On top of a robot arm's turning turret, a motor's encoder and a cable tube stand open. They need a cover that also guides the cables upward.

Datum: the turret's flat top, on its turning axis; x points forward.
- Encoder: 58 mm across, with screw heads up to 14.6 mm high. Above it lies a ring 38 mm across, fixed to the cable tube, whose hub rises to 19.5 mm.
- Cable tube: 15 mm across, ending with its bush at 20.5 mm. It stands still while turret and cover turn 160° each way.
- The harness from the tube is about 9 mm thick; its largest cable is 3.5 mm and already has plugs on. It must be tied above the tube. The motor's own leads leave upward too, just ahead of the tube.
- A level barrel, 77 mm across, crosses in front, its axis at x = 70, 10 mm up. Its outside stays as cast, so a piece fitted beside it needs 3 mm of room.
- M3 threads, 7 mm deep, at x = −28, 33 mm to each side.
- The upper arm sweeps past: stay within 110 mm of the barrel's axis.
- 100 a year, indoors.

A cover that meets a crossing barrel and holds a slit cable eye would need a mould with slides. At 100 a year I have it sintered in PA12.

It is a round cup, 76 mm across and 29 mm high, with 2 mm walls. Inside it has 27 mm of height, 6.5 mm more than the tube's end. The top edge is rounded by 10 mm. The front is cut back to 3 mm from the barrel, by a cut 83 mm across and a straight one below it. A gap of 0.5 mm would look neater, but it is 2.5 mm too little beside a cast face, and the cap could foul it. The wall ends at an arch 49 mm wide and 26 mm high instead of running out to a thin edge there.

Over the tube stands an eye with an 11.4 mm bore. Its 4 mm slit lets the 3.5 mm cable be laid in sideways, so the plugs needn't pass the bore. A 20 mm wide opening ahead of it lets out the motor's leads.

Two ears, 4 mm thick, take the M3 screws outside the cup, where a key reaches them from above.

CAD program (CadQuery, mm):

```python
"""Turret cap. The origin lies on the turning axis, 123 mm below the turret's flat top."""

import cadquery as cq

SHOULDER_X, SHOULDER_Z = 70, 133

BEARINGS = {"6805": (25, 37, 7), "6804": (20, 32, 7), "6803": (17, 26, 5), "688": (8, 16, 5), "625": (5, 16, 5)}
THIN_BEARINGS = {"F6702": (15, 21, 4), "6701": (12, 18, 4), "MF128": (8, 12, 3.5)}
BEARINGS |= THIN_BEARINGS
TUBE_BEARING = {1: "F6702", 2: "F6702", 4: "6701", 5: "6701", 6: "MF128"}
TUBE_D = {j: BEARINGS[name][0] for j, name in TUBE_BEARING.items()}
HUMP_Z = 123
BARREL_D = 77
CAST_GAP = 3  # the least room between a face that stays as cast and a piece that is fitted beside it
CAP_D, CAP_H, CAP_EARS = 76, 29, [(-28, -33), (-28, 33)]  # cap over the motor's encoder; places of its ears
CAP_ARCH = (24.5, 26, 10)  # its wall ends square at this arch, which the barrel closes but for CAST_GAP: half width, height, radius


def rod(d, z0, z1, spots=((0, 0),)):
    """Upright cylinders from z0 to z1."""
    return cq.Workplane("XY", origin=(0, 0, z0)).pushPoints(spots).circle(d / 2).extrude(z1 - z0)


def block(xs, ys, zs):
    """A block between two limits along each axis."""
    size = xs[1] - xs[0], ys[1] - ys[0], zs[1] - zs[0]
    return cq.Workplane("XY").box(*size, centered=False).translate((xs[0], ys[0], zs[0]))


def dome(radius, z1, rounding):
    """A plug from HUMP_Z to z1, 1 mm slimmer in radius at its rounded top."""
    return (
        cq.Workplane("XZ")
        .polyline([(0, HUMP_Z), (radius, HUMP_Z), (radius - 1, z1), (0, z1)])
        .close()
        .revolve(360, (0, 0, 0), (0, 1, 0))
        .faces(">Z")
        .edges()
        .fillet(rounding)
    )


r, top = CAP_D / 2, HUMP_Z + CAP_H
cap = dome(r, top, 10).union(rod(13, HUMP_Z, HUMP_Z + 4, CAP_EARS)).cut(dome(r - 2, top - 2, 8))

barrel_r = BARREL_D / 2 + CAST_GAP
barrel = cq.Workplane("XZ").center(SHOULDER_X, SHOULDER_Z).circle(barrel_r).extrude(45, both=True)
cap = cap.cut(barrel).cut(block((SHOULDER_X - barrel_r, SHOULDER_X), (-45, 45), (HUMP_Z, SHOULDER_Z)))

half, high, corner = CAP_ARCH
arch = cq.Workplane("YZ").center(0, HUMP_Z).rect(2 * half, 2 * high).extrude(r).edges("|X").fillet(corner)
cap = cap.cut(arch)

eye = TUBE_D[1] - 3.6
cap = (
    cap.union(rod(eye + 4, top - 1, top + 6))  # the harness is laid into this eye through its slit, and tied there
    .cut(rod(eye, top - 4, top + 7))
    .cut(block((0, 14), (-2, 2), (top - 4, top + 7)))
    .cut(block((11, r + 10), (-10, 10), (top - 12, top + 1)).edges("|Z").fillet(5))
    .cut(rod(3.5, HUMP_Z, HUMP_Z + 4, CAP_EARS))
)

result = cap
```
